The user of an air tool turns this piece to set how much air reaches the throttle valve. It sits in a 13 mm cross bore; distances run along that bore from the inlet passage's axis, positive toward the valve.
- Inlet passage: 6 mm, entering the bore from the side at 0.
- Valve bushing: its end face is at 5.5 mm.
- Valve stem: its 8 mm head and a return spring, 8 mm outside, work inside or beside this piece. The spring needs a seat at −7 mm and pushes with 17 to 28 N.
- Plug: closes the bore from −8.5 mm outward and has a 7.5 mm hole through it. A slot across the plug, from −17.5 mm outward, must stay free for a screwdriver.
- From full flow to almost none within a quarter turn, by a small screwdriver; the setting stays put.
- No leak outward at 8.3 bar.

Flow must change by turning, while the valve's head and spring need room in the same bore. A cup does both: air enters through its side and leaves by its open end.

It is turned from brass C360, which cuts cleanly and does not rust. The cup is 12.95 mm across and ends at 5.1 mm, just short of the bushing. Its 10.5 mm bore lets air pass the 8 mm head, and an 8.5 mm pocket in the floor seats the spring.

The side port is 6 mm, like the inlet. Each spans about 55° of the cup, so a turn of 55° parts them.

A 7.4 mm stub passes through the plug and stops 0.4 mm below its slot. An O-ring in a 5 mm groove seals the stub. Its friction and the spring's thrust hold the setting. The screwdriver slot lies in line with the port, so it shows how far the port is turned, but not to which side: half a turn from full flow the port is shut and the slot looks the same.

CAD program (CadQuery, mm):

```python
"""Regulator. z = 0 is the cup's shoulder against the plug, at CUP_X (-8.5 mm) from the inlet passage's axis; +z points toward the valve."""

import cadquery as cq

EDGE = 0.3
RUNNING = 0.05  # play of the valve parts, off the shaft
PORT_D = 6
SPOT_X = -16.5
VALVE_BORE = 13
GROOVE_W = 2
CUP_RING = 5
PLUG_L = 8
PLUG_BORE = 7.5
CUP_L, CUP_BORE, CUP_FLOOR, STUB_L, CUP_SLOT = 13.6, 10.5, 4, 8.6, (1.5, 1.5)  # the stub ends below the plug's slot
SPRING_POCKET, SPRING_FLOOR = 8.5, 1.5
CUP_RING_AT = -4
CUP_D = VALVE_BORE - RUNNING
STUB_D = PLUG_BORE - 2 * RUNNING
CUP_X = SPOT_X + PLUG_L

cup = cq.Workplane("XY").circle(CUP_D / 2).extrude(CUP_L).faces(">Z").edges().chamfer(EDGE)
stub = cq.Workplane("XY").circle(STUB_D / 2).extrude(-STUB_L).faces("<Z").edges().chamfer(EDGE)

bore = cq.Workplane("XY", origin=(0, 0, CUP_FLOOR)).circle(CUP_BORE / 2).extrude(CUP_L - CUP_FLOOR)
spring_pocket = (
    cq.Workplane("XY", origin=(0, 0, SPRING_FLOOR))
    .circle(SPRING_POCKET / 2)
    .extrude(CUP_FLOOR - SPRING_FLOOR)
)
groove = (
    cq.Workplane("XY", origin=(0, 0, CUP_RING_AT - GROOVE_W / 2))
    .circle(CUP_D / 2)
    .circle(CUP_RING / 2)
    .extrude(GROOVE_W)
)

# side port, over the inlet when fully open
port = cq.Workplane("YZ", origin=(0, 0, -CUP_X)).circle(PORT_D / 2).extrude(CUP_D)

# screwdriver slot, in line with the port
slot = cq.Workplane("XY", origin=(0, 0, -STUB_L)).box(CUP_D, *CUP_SLOT, centered=(True, True, False))

result = cup.union(stub).cut(bore).cut(spring_pocket).cut(groove).cut(port).cut(slot)
```
